Dirt must not escape over the top of a pool robot's filter basket, yet water should pass there too. This part is the basket's hinged top. Datum: the basket's rim plane, w = 0; x across, v rearward from the rim's origin; mm.

1. Rim: x ±100, v −74 to 70.8, corner radii 30 in front and 10 behind.
2. Hinge: 2.9 mm screws on the axis v 75, w 2, in lugs whose inner faces stand at x ±80. It opens about 120° and then stops by itself.
3. Catch: a tongue of the basket, 22 wide and 2 thick, rises at v −77.7, leaning 16.2° rearward from the plane's normal. Its barb points forward, 4.2 above the rim.
4. Four lid fingers press at x ±95, v −28 and 55, on the level w 4, about 25 N each.
5. Chlorinated water; 20,000 a year.

Barb and lid fingers set the thickness at 4 mm. I mould the frame in polypropylene round one polyester mesh, which lies in the middle of that thickness and is gripped from both faces. Ribs 4 mm wide divide it into eight panes, so the mesh has short spans.

The border stays solid where the lid's fingers press. Their force goes straight down into the basket's rim and doesn't bend the ribs.

A lip 2.5 mm deep and 1.5 mm thick drops into the basket's mouth with 0.2 mm of play, which closes the joint to leaves and locates the frame. In front a nose reaches past the rim, with a slot for the tongue, so the barb hooks over its front edge. The slot lies outside the basket's wall and opens no way for dirt.

The hinge barrels have 3.3 mm bores, formed by a pin from each side. A heel behind them meets the rim at 121° and stops the swing.

CAD program (build123d, mm):

```python
"""Top screen."""

import functools
import math
from build123d import *

DRAFT = 0.6
PLAY = 0.2  # a side, between mouldings that move on each other
CLEAR = {2.9: 3.2, 3.5: 3.9, 4.2: 4.6}
SLOPE = 16.2
INTAKE_Y, INTAKE_W, INTAKE_L = -40, 130, 46  # outside of the neck
SCREEN_AT = (-47, 231)  # middle of the top screen's upper face
SCREEN_T, BASKET_WALL, MESH_T = 4, 2.2, 0.5
BASKET_FLOOR, BASKET_HEAD, SUMP_Z, COLLAR_Z = 100, 250, 45, 85
BASKET_LOW, BASKET_HIGH = (-93, 93, -112, 1), (-98, 98, -116, 19.5)
BASKET_CORNERS = (27, 8)  # front, rear
SUMP_FRONT = -75
RIM, RIM_CORNERS = (-100, 100, -74, 70.8), (30, 10)  # in the sloping plane of the rim
PANE_W, PANE_L, RIB_W = 46, 64, 5
SCREEN_HINGE, SCREEN_LUG_X = (75, 2), (80, 87)  # in the plane of the rim
CATCH_W = 22
CATCH_FRONT = -121.6
NOSE_W, NOSE_END, LIP_H, LIP_T = 34, -81.5, 2.5, 1.5  # of the top screen


def tan(degrees):
    return math.tan(math.radians(degrees))


def rounded(plan, radii, z=0, inset=0, least=0.3):
    """Rectangle x0, x1, y0, y1 at height z; radii: one, or those of the front and rear corners."""
    x0, x1, y0, y1 = plan
    front, rear = radii if isinstance(radii, tuple) else (radii, radii)
    with BuildSketch(Plane.XY.offset(z)) as sketch:
        with Locations(((x0 + x1) / 2, (y0 + y1) / 2)):
            Rectangle(x1 - x0 - 2 * inset, y1 - y0 - 2 * inset)
        fillet(sketch.vertices().group_by(Axis.Y)[0], max(front - inset, least))
        fillet(sketch.vertices().group_by(Axis.Y)[-1], max(rear - inset, least))
    return sketch.sketch


def around(x, y, w, l):
    return x - w / 2, x + w / 2, y - l / 2, y + l / 2


def between(first, second):
    """Straight-sided solid between two faces of the same form, their straight edges in pairs that share a plane."""
    first, second = first.face(), second.face()
    walls = [Face(Wire.make_polygon([a @ 0, a @ 1, b @ 1, b @ 0])) if a.geom_type == GeomType.LINE else Face.make_surface_from_curves(a, b)
             for a, b in zip(first.edges(), second.edges())]
    return Solid(Shell([first, *walls, second]))


def facet(corners):
    return Face(Wire.make_polygon(corners))


def pad(plan, radii, start, end, inset=0, draft=DRAFT):
    """Rounded block from z = start to end; it narrows on the way by the draft, or widens if that is negative."""
    lost = abs(end - start) * tan(draft)
    if draft < 0:
        return pad(plan, radii, end, start, inset + lost, -draft)
    face = rounded(plan, radii, start, inset, lost + 0.2).face()
    if not draft:
        return Solid.extrude(face, (0, 0, end - start))
    return Solid.extrude_taper(face if end > start else -face, (0, 0, end - start), draft)


def pins(places, d, start, end, draft=DRAFT, on=Plane.XY, mode=Mode.ADD):
    """Round bosses on the part in hand: diameter d at start, narrowing toward end by the draft."""
    height = abs(end - start)
    stand = dict(rotation=(0 if end > start else 180, 0, 0), align=(Align.CENTER, Align.CENTER, Align.MIN), mode=mode)
    with Locations(*(on.location * Location((x, y, start)) for x, y in places)):
        if draft:
            Cone(d / 2, d / 2 - height * tan(draft), height, **stand)
        else:
            Cylinder(d / 2, height, **stand)


def holes(places, d, start, end, draft=DRAFT, on=Plane.XY):
    """Cored holes in the part in hand, their mouths at start."""
    pins(places, d, start, end, draft, on, Mode.SUBTRACT)


def outline(points, on=Plane.XY):
    with BuildSketch(on) as sketch:
        with BuildLine():
            Polyline(*points, close=True)
        make_face()
    return sketch.sketch


def across(points, x0, x1, spread=0):
    """A (y, z) outline drawn from x0 to x1; with spread, its ends stand out by that angle toward the top."""
    top = max(z for _, z in points)
    ends = [[(x + way * (z - top) * tan(spread), y, z) for y, z in points] for x, way in ((x0, -1), (x1, 1))]
    return between(*map(facet, ends))


RIM_PLANE = Plane((0, SCREEN_AT[0], SCREEN_AT[1] - SCREEN_T / math.cos(math.radians(SLOPE))), x_dir=(1, 0, 0), z_dir=(0, -tan(SLOPE), 1))


def rim_z(y):
    return RIM_PLANE.origin.Z + (y - SCREEN_AT[0]) * tan(SLOPE)


def basket_plan(z):
    share = (z - BASKET_FLOOR) / (BASKET_HEAD - BASKET_FLOOR)
    return [low + (high - low) * share for low, high in zip(BASKET_LOW, BASKET_HIGH)]


def mesh_panel(sketch):
    with BuildPart() as panel:
        extrude(sketch, amount=MESH_T, dir=(0, 0, 1))
    return panel.part


def make_top_mesh():
    x, y = 2 * PANE_W + 1, PANE_L + 1
    return mesh_panel(outline(((-x, y), (-x, -y + 14), (-x + 14, -y), (x - 14, -y), (x, -y + 14), (x, y))))


@functools.cache
def basket_body(inset=0):
    """The basket's outer form, or with inset the room in it, not yet cut at the rim."""
    floor = BASKET_FLOOR + inset
    x0, x1, _, y1 = BASKET_LOW
    with BuildPart() as body:
        add(between(rounded(basket_plan(floor), BASKET_CORNERS, floor, inset),
                    rounded(basket_plan(BASKET_HEAD + inset), BASKET_CORNERS, BASKET_HEAD + inset, inset)))
        # The sump reaches down between the rollers' arches
        add(pad((x0 + 3, x1 - 3, SUMP_FRONT, y1 - 3), 7, floor + 0.5, SUMP_Z + inset, inset, 1))
        # The inlet's collar rises inside it
        add(pad(around(0, INTAKE_Y, INTAKE_W + 1.4, INTAKE_L + 1.4), 8.5, SUMP_Z - 1, COLLAR_Z - BASKET_WALL + inset, -inset), mode=Mode.SUBTRACT)
    return body.part


def catch_z():
    """Height of the barb's underside, just over the nose of the top screen."""
    return rim_z(CATCH_FRONT) + SCREEN_T / math.cos(math.radians(SLOPE)) + PLAY


def basket_mouth(inset):
    """In the plane of the rim: what is clear of the basket's walls by inset, down to the depth of the screen's lip."""
    room = RIM_PLANE.to_local_coords(basket_body(BASKET_WALL + inset))
    top, low = (room.intersect(Face.make_rect(300, 300, Plane.XY.offset(z))).face().moved(Pos(0, 0, -z)) for z in (0, -LIP_H))
    return top.intersect(low).face()


v, w = SCREEN_HINGE
# The slot for the basket's tongue lies outside the wall; its front is upright when the screen is shut
front = RIM_PLANE.to_local_coords(Vector(0, CATCH_FRONT - PLAY, catch_z() - PLAY)).Y
rear = RIM_PLANE.to_local_coords(Vector(0, basket_plan(rim_z(CATCH_FRONT))[2] - 0.6, rim_z(CATCH_FRONT))).Y
slot = ((front - (SCREEN_T + 1) * tan(SLOPE + 2), -1), (rear + 0.2, -1), (rear, SCREEN_T + 1), (front + tan(SLOPE + 2), SCREEN_T + 1))
with BuildPart() as screen:
    add([pad((*RIM[:3], RIM[3] - 1), RIM_CORNERS, 0, SCREEN_T, draft=2), pad((-NOSE_W / 2, NOSE_W / 2, NOSE_END, RIM[2] + 2), (4, 0.5), 0, SCREEN_T, draft=2)])
    # A lip all round drops into the basket's mouth
    extrude(basket_mouth(PLAY).cut(basket_mouth(PLAY + LIP_T)), amount=LIP_H, dir=(0, 0, -1))
    with BuildPart(mode=Mode.SUBTRACT):
        # Eight panes, with round pads where the ribs cross, at the front and in one rear corner
        add(pad(around(0, 0, 4 * PANE_W - RIB_W, 2 * PANE_L - RIB_W), (22, 4), -0.1, SCREEN_T + 0.1, draft=0))
        for x in (-PANE_W, 0, PANE_W):
            with Locations((x, 0, SCREEN_T / 2)):
                Box(RIB_W - 1, 2 * PANE_L, 2 * SCREEN_T, mode=Mode.SUBTRACT)
                Cylinder(4.5, 2 * SCREEN_T, mode=Mode.SUBTRACT)
        Box(4 * PANE_W, RIB_W - 1, 3 * SCREEN_T, mode=Mode.SUBTRACT)
        with Locations((0, 4 - PANE_L, 0), (2 * PANE_W - 2, PANE_L - 4, 0)):
            Cylinder(11, 3 * SCREEN_T, mode=Mode.SUBTRACT)
    add(Pos(0, 0, (SCREEN_T - MESH_T) / 2) * make_top_mesh(), mode=Mode.SUBTRACT)
    add(across(slot, -CATCH_W / 2 - 0.8, CATCH_W / 2 + 0.8, -DRAFT), mode=Mode.SUBTRACT)
    for way in (-1, 1):
        outer = way * (SCREEN_LUG_X[0] - 0.3)
        with BuildSketch(Plane.YZ.offset(outer)):
            with Locations(SCREEN_HINGE):
                Circle(3.3)
            add(outline(((RIM[3] - 2, w - 1.5), (v + 7, w - 1.5), (v + 7, w + 1.5), (RIM[3] - 2, w + 1.5))))  # its heel stops on the rim
        extrude(amount=-way * 10)
        holes([SCREEN_HINGE], CLEAR[2.9] + 0.1, outer, outer - way * 10, 0, Plane.YZ)

result = screen.part
```
